A small camera under a serving robot's head watches the dishes on the upper tray. It needs a holder on the head's upright plate. Yearly number: 4,000.

Heights are from the line of the plate's two M4 threaded holes, which lie 35 mm either side of centre; distances run rearward from the plate's rear face.

- Camera: 48 x 14 x 10 mm, 14 g, with M3 ears 56 mm apart across the robot and a 10 x 8 mm plug in the middle of its back.
- The centre of its back is 18 mm behind the plate and 13 mm below the holes. It looks to the rear, 57 degrees below level.
- It sees out through an opening 42 x 9 mm in the liner, centred 28 mm below the holes.
- The plate has a cable slot 50 mm wide, from 6 mm below the holes to 10 mm above. It must stay open.
- Screws are driven from behind.

The camera's angle and its short distance from the plate leave room for little but a sharp V of sheet. One leg lies on the plate, the other rises rearward from the heel and carries the camera on its underside. Between them are 57 degrees, which one bend gives in 1.9 mm S235. The piece is laser-cut and zinc-plated; 14 g loads it hardly at all.

The heel lies about 25 mm below the screws, where the camera's plane meets the plate. The bracket is 84 mm wide, so 7 mm of sheet remains outside each screw's centre.

A notch 50 mm wide runs from the upright leg's top edge down to the lower edge of the cable slot, so the slot stays open. That leaves two ears with a 4.5 mm hole each.

The camera leg has 4.2 mm holes, 56 mm apart, for pressed-in M3 nuts, since there is no room for fingers inside the V. A 14 x 12 mm window between them passes the plug.

The part in build123d (millimetres):

```python
"""Dish camera bracket, in the robot's coordinates: x runs rearward, z up from the floor.

The plate's rear face lies at x = -79, the line of its two threaded holes at z = 988.
"""

import math
from build123d import *

SHEET, BEND_R = 1.9, 2
CLINCH = {3: (4.2, 6.3, 1.5), 4: (5.4, 7.9, 2)}  # self-clinching nuts: hole, body, height
CLEAR = {3: 3.4, 4: 4.5, 5: 5.5, 6: 6.6}  # clearance holes, ISO 273
DISH_SCREW = (35, 988)
CAMERA_BRACKET_W = 84
RISER_X = -79
RISER_SLOT_Z = 990
PLUG_WAY = (14, 12, 1.5)
DISH_CAMERA = (48, 14, 10)
EAR_OUT = 4
BEAK_CAMERA_AT = (-61, 975)
BEAK_CAMERA_TILT = -123


def looking(x, z, tilt):
    """A plane on the centre line that looks forward and tilt degrees up; its y points up. Tilted past 90 either way, it looks to the rear and its y points down."""
    return Plane((x, 0, z), x_dir=(0, -1, 0), z_dir=(-math.cos(math.radians(tilt)), 0, math.sin(math.radians(tilt))))


def peg(plane, d, length, draft=0.5):
    """A round boss or core pin: d across on the plane, growing by the draft along its normal."""
    return Solid.make_cone(d / 2, d / 2 + length * math.tan(math.radians(draft)), length, plane) if draft else Solid.make_cylinder(d / 2, length, plane)


def pad(plane, width, height, radius, length, draft=2):
    """A rounded rectangle on the plane, growing by the draft along its normal."""
    grow = max(length * math.tan(math.radians(draft)), 0)
    with BuildPart() as part:
        with BuildSketch(Plane(plane.offset(length).origin, plane.x_dir, -plane.z_dir) if grow else plane):
            RectangleRounded(width + 2 * grow, height + 2 * grow, radius + grow)
        extrude(amount=length, taper=abs(draft))
    return part.part


def ear_pitch(body):
    return body[0] + 2 * EAR_OUT


def bent(line, width, plane=Plane.XZ, thickness=SHEET, bend_r=BEND_R):
    """A strip of sheet that lies to the left of a line of corners, bent at each."""
    points = [Vector(*p) for p in line]
    lefts = [Vector(0, 0, 1).cross((b - a).normalized()) for a, b in zip(points, points[1:])]
    others = [p + (a + b) * (thickness / (1 + a.dot(b))) for p, a, b in zip(points, lefts[:1] + lefts, lefts + lefts[-1:])]
    with BuildPart() as strip:
        with BuildSketch(plane) as section:
            Polygon(*[(p.X, p.Y) for p in points + others[::-1]], align=None)
            for p, q, a, b in zip(points[1:], others[1:], lefts, lefts[1:]):
                inner, outer = (q, p) if a.cross(b).Z > 0 else (p, q)
                for corner, radius in ((inner, bend_r), (outer, bend_r + thickness)):
                    fillet(section.vertices().sort_by_distance(corner)[0], radius)
        extrude(amount=width / 2, both=True)
    return strip.part


def through(plane, d, spots, thickness=SHEET):
    """Holes through a sheet that lies on either side of a plane."""
    return [peg(Plane(plane.from_local_coords((u, v, -thickness - 0.1)), z_dir=plane.z_dir), d, 2 * thickness + 0.2, 0) for u, v in spots]


def plug_way(seat, thickness=SHEET):
    """The window behind a camera, which passes its plug."""
    return pad(seat.offset(-thickness), *PLUG_WAY, thickness, 0)


def pair(pitch):
    return [(-pitch / 2, 0), (pitch / 2, 0)]


def meets(plane, z):
    """Where a tilted plane on the centre line comes to the height z, seen from the side."""
    return plane.origin.X + plane.y_dir.X * (z - plane.origin.Z) / plane.y_dir.Z, z


BEAK_SEAT = looking(*BEAK_CAMERA_AT, BEAK_CAMERA_TILT)


def camera_bracket(line, seat, foot, screw_y, notch):
    """A sharp V of sheet: one leg is screwed to the head bracket, the other carries a camera."""
    with BuildPart() as bracket:
        add(bent(line, CAMERA_BRACKET_W))
        add([*through(foot, CLEAR[4], pair(2 * screw_y)), plug_way(seat), notch], mode=Mode.SUBTRACT)
    return bracket.part


y, z = DISH_SCREW
heel = BEAK_SEAT.origin.Z + (RISER_X - BEAK_SEAT.origin.X) * BEAK_SEAT.y_dir.Z / BEAK_SEAT.y_dir.X
with BuildPart() as bracket:
    line = [(RISER_X, z + 7), (RISER_X, heel), meets(BEAK_SEAT, BEAK_SEAT.origin.Z + 5)]
    add(camera_bracket(line, BEAK_SEAT, looking(RISER_X, z, 0), y, pad(looking(RISER_X + SHEET, RISER_SLOT_Z + 7, 0), 50, 30, 7, SHEET, 0)))
    add(through(BEAK_SEAT, CLINCH[3][0], pair(ear_pitch(DISH_CAMERA))), mode=Mode.SUBTRACT)

result = bracket.part
```
